This wall closes the front of a bomb disposal robot's welded aluminium hull and frames the door of its battery drawer. Measure y from the hull's centreline and z from the ground.

- Fills the hull's inside, y ±177 and z 106 to 381, and joins it all round.
- Lets through a drawer 260 wide whose parts lie between z 117 and 350.
- The door (y ±162, z 106.5 to 372) has a foam seal that lands 2.5 to 7.5 mm outside the opening.
- Door held by six M8 screws at y ±152, z 135, 240 and 345.
- Nose cover held by two M6 screws at y ±169, z 115. Its ribs, at y ±163 to 175, press on the front face when the bumper hits something.
- Outdoors, -20 to +60 C. 40 a year.

The wall has to be flat for the seal, take threads, and weld to an aluminium hull. A laser-cut 10 mm plate of 6061 does all three, and 10 mm gives an M8 screw a full diameter and more of thread.

The opening is 266 wide and runs from z 116 to 354, so the drawer has 3 mm on each side and 4 mm above its highest part. That leaves a 10 mm strip at the bottom, just enough for the seal's track, which ends 7.5 mm from the edge. The side strips are 44 mm wide and hold the M8 threads outside the seal, so its track runs unbroken.

The wall is welded from behind only; the opening lets the torch in once the deck is on. In front, a bead along the floor would hold off the door, which starts 0.5 mm above it, and beads up the sides would hold off the ribs, which stand 2 mm from them. The drawer's two rails end 2 mm behind the wall, at y ±116 to 138: the bead stops there, and sealant fills the gap.

The nose ribs press within 14 mm of the hull's sides, so a blow goes almost straight into the side plates and hardly bends the wall. All threads go right through and are tapped after welding, when the plate has stopped moving. They lie outside the door's seal, so their screws go in with medium thread lock, fresh each time, which also keeps water out of the hull.

The part in build123d (millimetres):

```python
"""Bulkhead. Closes the hull behind the nose cover, and frames the battery drawer's door"""

import math
from build123d import *

HULL_Y, SIDE_T, BELLY_T, DECK_T = 187, 10, 5, 10
BELLY_Z, DECK_Z = 101, 391
HULL_IN, FLOOR_Z, DECK_LOW = HULL_Y - SIDE_T, BELLY_Z + BELLY_T, DECK_Z - DECK_T
ADD, CUT = Mode.ADD, Mode.SUBTRACT
SIDES = (-1, 1)  # right, left


def polar(r, degrees, centre=(0, 0)):
    return centre[0] + r * math.cos(math.radians(degrees)), centre[1] + r * math.sin(math.radians(degrees))


def grid(us, vs):
    return [(u, v) for u in us for v in vs]


def tangent(a, b):
    """The straight run from circle a to circle b, (u, v, r) each: its ends, and the angle of its outward normal."""
    normal = math.degrees(math.atan2(b[1] - a[1], b[0] - a[0]) - math.acos((a[2] - b[2]) / math.dist(a[:2], b[:2])))
    return polar(a[2], normal, a), polar(b[2], normal, b), normal


def edges_round(circles, closed=True):
    """Lines and arcs that run anticlockwise round circles; a negative radius is a hollow, 0 a sharp corner."""
    runs = [tangent(a, b) for a, b in zip(circles, circles[1:] + circles[:closed])]
    edges = []
    for k, (start, end, normal) in enumerate(runs):
        circle = circles[k]
        turn = (normal - runs[k - 1][2]) % 360 - 360 * (circle[2] < 0)
        if circle[2] and (k or closed) and 0.01 < abs(turn) < 359.99:
            edges.append(Edge.make_three_point_arc(runs[k - 1][1], polar(circle[2], normal - turn / 2, circle), start))
        if math.dist(start, end) > 1e-4:
            edges.append(Edge.make_line(start, end))
    return edges


def around(*circles):
    return Face(Wire(edges_round(list(circles))))


def corner_circles(points):
    """The circles that round the corners (u, v, r) of an anticlockwise polygon."""
    circles = []
    for before, p, after in zip(points[-1:] + points, points, points[1:] + points[:1]):
        if len(p) == 2:
            circles.append((*p, 0))
            continue
        a, b = ((Vector(*q[:2]) - Vector(*p[:2])).normalized() for q in (before, after))
        centre = Vector(*p[:2]) + (a + b) * (p[2] / abs(a.cross(b).Z))
        circles.append((centre.X, centre.Y, math.copysign(p[2], b.cross(a).Z)))
    return circles


def outline(*points):
    return around(*corner_circles(list(points)))


def rect(u0, u1, v0, v1, r=0):
    return outline(*[(*p, r) if r else p for p in ((u0, v0), (u1, v0), (u1, v1), (u0, v1))])


def prism(axis, face, low, high, mode=ADD):
    """Extrudes an outline along x (drawn in y, z), y (drawn in x, z) or z (drawn in x, y)."""
    plane = {"x": Plane.YZ.offset(low), "y": Plane.XZ.offset(-high), "z": Plane.XY.offset(low)}[axis]
    extrude(plane * face, high - low, dir=plane.z_dir, mode=mode)


def block(x0, x1, y0, y1, z0, z1, mode=ADD):
    prism("z", rect(x0, x1, y0, y1), z0, z1, mode)


def pegs(places, d, low, high, mode=ADD):
    """A cylinder at each place, along its z."""
    add([at * Solid.make_cylinder(d / 2, high - low, Plane.XY.offset(low)) for at in places], mode=mode)


def drill(places, d, depth, under=0):
    pegs(places, d, -under - depth, -under, CUT)


def tap_through(places, m, under, depth):
    drill(places, m, depth, under)


def on(face, level, points):
    """Places on a plane such as "+z" or "-y", each with its z pointing out of that plane."""
    axis = "xyz".index(face[1])
    normal = [(1 if face[0] == "+" else -1) * (k == axis) for k in range(3)]
    x_dir = (0, 1, 0) if axis == 0 else (1, 0, 0)
    return [Plane((*p[:axis], level, *p[axis:]), x_dir, normal).location for p in points]


NOSE_RIB_Y = (163, 175)
RAIL_TOP = 117
PAN_HALF = 130
PACK_X = -42
PACK_HALF = (306, 123)
PACK_FRONT = PACK_X + PACK_HALF[0]
BULKHEAD_T, DOOR_T, DOORWAY = 10, 8, (-PAN_HALF - 3, PAN_HALF + 3, RAIL_TOP - 1, 354)
DOOR_X = PACK_FRONT + DOOR_T
DOOR_SCREWS = on("+x", DOOR_X, grid((-152, 152), (135, 240, 345)))
NOSE_FOOT, NOSE_SCREW_Y = PACK_FRONT + 16, [s * sum(NOSE_RIB_Y) / 2 for s in SIDES]
NOSE_FOOT_SCREWS = on("+x", NOSE_FOOT, grid(NOSE_SCREW_Y, (FLOOR_Z + 9,)))


def doorway(grow):
    y0, y1, z0, z1 = DOORWAY
    return rect(y0 - grow, y1 + grow, z0 - grow, z1 + grow, 4 + grow)


with BuildPart() as p:
    block(PACK_FRONT - BULKHEAD_T, PACK_FRONT, -HULL_IN, HULL_IN, FLOOR_Z, DECK_LOW)  # welded from behind only: door and ribs need the front clear
    prism("x", doorway(0), PACK_FRONT - BULKHEAD_T, PACK_FRONT, CUT)
    tap_through(DOOR_SCREWS, 8, DOOR_T, BULKHEAD_T)
    tap_through(NOSE_FOOT_SCREWS, 6, NOSE_FOOT - PACK_FRONT, BULKHEAD_T)

result = p.part
```
